One removable carrier for a terminal's electronics, built and tested on the bench. Datum: middle of its four mounting studs, seen from the service side.

- Mounting: M5 studs at x ±177, y ±187.5 mm, on welded ribs 18 mm off the cabinet wall. Stud positions may wander by half a millimetre.
- Units, with M4 fixings: computer 130 x 80 (142 x 56 pattern); modem 70 x 60 (82 apart); two converters 64 x 44 (76 apart); fuse holder 26 x 50 (38 apart); isolator 50 x 50 (62 apart, one above the other, 16 to the right of its middle).
- Power board 160 x 90 on M3 standoffs: eight holes, four columns 50 apart, two rows 80 apart.
- Five cable clips, M4.
- All screws go in from the service side.
- Room: 497 mm wide; up to y +235. The carrier goes in from the service side, through an opening 430 mm wide.
- Units weigh about 1.2 kg and give off heat. 3 g jolts. 60 a year.

Everything mounts from one side, so the plate needs threads that hold themselves. Nineteen 5.4 mm holes take M4 clinch nuts for units and clips, and eight 4.2 mm holes take the board's standoffs.

I choose 2 mm aluminium 5052: it spreads the converters' heat far better than stainless steel, and the bare plate weighs about 1.1 kg, easy to lift in with its units on. It is laser-cut, then folded.

The face is 420 mm wide and runs from y -260 to +205. That places the computer and modem in the top row, the converters below them, then the board, with the isolator at its side and the fuse holder below the isolator.

Both long edges fold 13 mm toward the wall. They stiffen the plate and still leave 7 mm to the wall behind.

The four mounting holes are 6.6 mm on M5 studs, 0.8 mm of play all round, which takes up the wandering of the welded ribs.

CAD program (CadQuery, mm):

```python
"""Electronics plate. Its face on z = 0, the flanges toward the wall."""

import cadquery as cq

BEND_R = 2
CLEAR = {3: 3.4, 4: 4.5, 5: 5.5, 6: 6.6, 8: 9}  # clearance holes by thread
CLINCH = {4: (5.4, 7.9, 2), 6: (8.7, 11, 4)}  # clinch nuts: hole, body, height
STANDOFF_D = 4.2
HAT_STUDS = (-95, 280)
FRONT_HAT_X = 177
PLATE_W, PLATE_LOW, PLATE_HIGH, PLATE_T, PLATE_RIM = 420, -260, 205, 2, 13
EAR = 12
COMPUTER_AT, COMPUTER_SIZE, COMPUTER_EARS = (-50, 155), (130, 80, 40), (-28, 28)
MODEM_AT, MODEM_SIZE = (108, 155), (70, 60, 28)
CONVERTER_AT, CONVERTER_SIZE = ((-20, 45), (72, 45)), (64, 44, 22)
FUSE_AT, FUSE_SIZE = (132, -180), (26, 50, 24)
ISOLATOR_AT, ISOLATOR_SIZE = (132, -104), (50, 50, 30)
POWER_AT = (-30, -85)
POWER_PITCH = (50, 80)
PLATE_CLIPS = ((-129, 40), (-129, 100))
CHARGE_CLIP, MINUS_CLIP, PLUS_CLIP = (-127, -230), (10, -192), (104, -227)
SIDES = (-1, 1)


def corners(width, height):
    return [(sx * width / 2, sy * height / 2) for sx in SIDES for sy in SIDES]


def ears(size, rows=(0,)):
    return [(s * (size[0] + EAR) / 2, y) for s in SIDES for y in rows]


UNIT_SCREWS = [(at[0] + x, at[1] + y) for at, holes in (
    (COMPUTER_AT, ears(COMPUTER_SIZE, COMPUTER_EARS)), (MODEM_AT, ears(MODEM_SIZE)), *((at, ears(CONVERTER_SIZE)) for at in CONVERTER_AT),
    (FUSE_AT, ears(FUSE_SIZE)), (ISOLATOR_AT, [(y, x) for x, y in ears(ISOLATOR_SIZE, (16,))])) for x, y in holes]
PLATE_NUTS = [*UNIT_SCREWS, *PLATE_CLIPS, CHARGE_CLIP, MINUS_CLIP, PLUS_CLIP]
POWER_HOLES = corners(*POWER_PITCH) + corners(3 * POWER_PITCH[0], POWER_PITCH[1])
PLATE_STUDS = corners(2 * FRONT_HAT_X, HAT_STUDS[1] - HAT_STUDS[0])


def channel(width, height, length, t, r=BEND_R):
    """A bent channel along -y from the origin, its back on z = 0 and its flanges down."""
    x = width / 2
    return (
        cq.Workplane("XZ")
        .polyline([
            (-x, -height), (-x, 0), (x, 0), (x, -height),
            (x - t, -height), (x - t, -t), (-x + t, -t), (-x + t, -height),
        ])
        .close()
        .extrude(length)
        .edges("|Y and >>Z[-2]").fillet(r)
        .edges("|Y and >Z").fillet(r + t)
    )


plate = (
    channel(PLATE_W, PLATE_RIM, PLATE_HIGH - PLATE_LOW, PLATE_T)
    .translate((0, PLATE_HIGH, 0))
    .copyWorkplane(cq.Workplane("XY"))
    .pushPoints(PLATE_STUDS)
    .hole(CLEAR[6])  # M5 studs, with play for the welded stiffeners
    .pushPoints(PLATE_NUTS)
    .hole(CLINCH[4][0])
    .pushPoints([(POWER_AT[0] + x, POWER_AT[1] + y) for x, y in POWER_HOLES])
    .hole(STANDOFF_D)
)

result = plate
```
